This is the undriven pivot of a tilting camera cradle.

Measure along the tilt axis from the outer face of the supporting arm, outward positive. A 20 x 32 x 7 ball bearing sits in the arm from -7 to 0; its inner ring is 23.8 mm across. A 2 mm cap with a 28 mm hole, screwed to the arm's outer face, keeps the bearing from sliding out. The arm's inner face is at -20, with a 28 mm bore behind the bearing. The cradle's end face is at -25. It offers a 16 mm reamed hole and four M4 threads at ±10 and ±15 mm.

The pivot must hold the cradle both ways along the axis, with up to 70 N. It tilts through 190 degrees. Three motor wires pass through the middle and twist as it turns; give them at least 12 mm. It works in rain. Ten a year.

Only 5 mm lies between the cradle's face and the arm, so the flange is 4 mm thick and leaves a 1 mm gap. It is 46 mm across, which just holds four countersunk M4 screws whose heads sit flush with its face. A short spigot in the 16 mm hole centres it.

A collar of 23.5 mm runs from the flange to the bearing. It bears on the inner ring alone, and passes the arm's bore with over 2 mm to spare all round. Outside the bearing, a standard 20 mm circlip in a 1.3 mm groove holds the other direction. The bearing therefore takes side load both ways.

The bore is 13 mm, opened out at both ends so that the twisting wires don't rub on an edge.

I use stainless 303 because the journal and the groove must stay sharp and free of rust, and it turns easily. The journal is turned first, then the pilot, and the screw holes are drilled in a jig.

CAD program (FreeCAD, mm):

```python
"""Idler stub. Collar and circlip hold it in its bearing, so that both arms bear a side load. It passes the roll motor's three phases."""

import FreeCAD as App
import Part
from FreeCAD import Vector

ROLL_SHIFT = 14  # the cradle is set so far off centre, toward this arm
CLEAR = {2.5: 2.9, 3: 3.4, 4: 4.5, 5: 5.5, 6: 6.6}
TILT_BEARING = (20, 32, 7)
ARM_OUT = 222
STUB_FLANGE_D, STUB_FLANGE_T, STUB_BORE, STUB_PILOT, STUB_COLLAR = 46, 4, 13, 16, 23.5
CIRCLIP_GROOVE = (19, 1.3)
STUB_SCREWS = [(x, y) for x in (-10, 10) for y in (-15, 15)]
CRADLE_HALF = 183


def drill(part, z, points, d, depth, sink):
    """Cuts holes in the part that is being built."""
    cutters = []
    for x, y in points:
        cutters.append(Part.makeCylinder(d / 2, depth, Vector(x, y, z - depth)))
        sink_depth = (sink - d) / 2 + 0.1
        cutters.append(Part.makeCone(d / 2 - 0.1, sink / 2, sink_depth, Vector(x, y, z - sink_depth)))
    for cutter in cutters:
        part = part.cut(cutter)
    return part


def turned(*profile):
    """A round body through (diameter, z) points."""
    points = [Vector(d / 2, 0, z) for d, z in profile]
    face = Part.Face(Part.makePolygon(points + points[:1]))
    return face.revolve(Vector(0, 0, 0), Vector(0, 0, 1), 360)


def sleeve(bore, d, start, end):
    return turned((bore, start), (d, start), (d, end), (bore, end))


def stub_root(back):
    return [(STUB_FLANGE_D, back + STUB_FLANGE_T), (STUB_FLANGE_D, back), (STUB_PILOT - 0.03, back), (STUB_PILOT - 0.03, back - 2), (STUB_PILOT - 1, back - 2.5)]


IDLER_BACK = CRADLE_HALF + ROLL_SHIFT - ARM_OUT
JOURNAL = TILT_BEARING[0]
IDLER_STUB = [(JOURNAL - 1, 4), (JOURNAL, 3.5), (JOURNAL, -TILT_BEARING[2]), (STUB_COLLAR, -TILT_BEARING[2]), (STUB_COLLAR, IDLER_BACK + STUB_FLANGE_T), *stub_root(IDLER_BACK)]

part = turned((STUB_BORE + 3, IDLER_STUB[0][1]), *IDLER_STUB, (STUB_BORE + 1.2, IDLER_STUB[-1][1]), (STUB_BORE, IDLER_STUB[-1][1] + 1.5), (STUB_BORE, IDLER_STUB[0][1] - 1.5))
part = part.cut(sleeve(CIRCLIP_GROOVE[0], JOURNAL + 1, 0, CIRCLIP_GROOVE[1]))
part = drill(part, IDLER_BACK + STUB_FLANGE_T, STUB_SCREWS, CLEAR[4], STUB_FLANGE_T, sink=9)

result = part
Part.show(result)
```
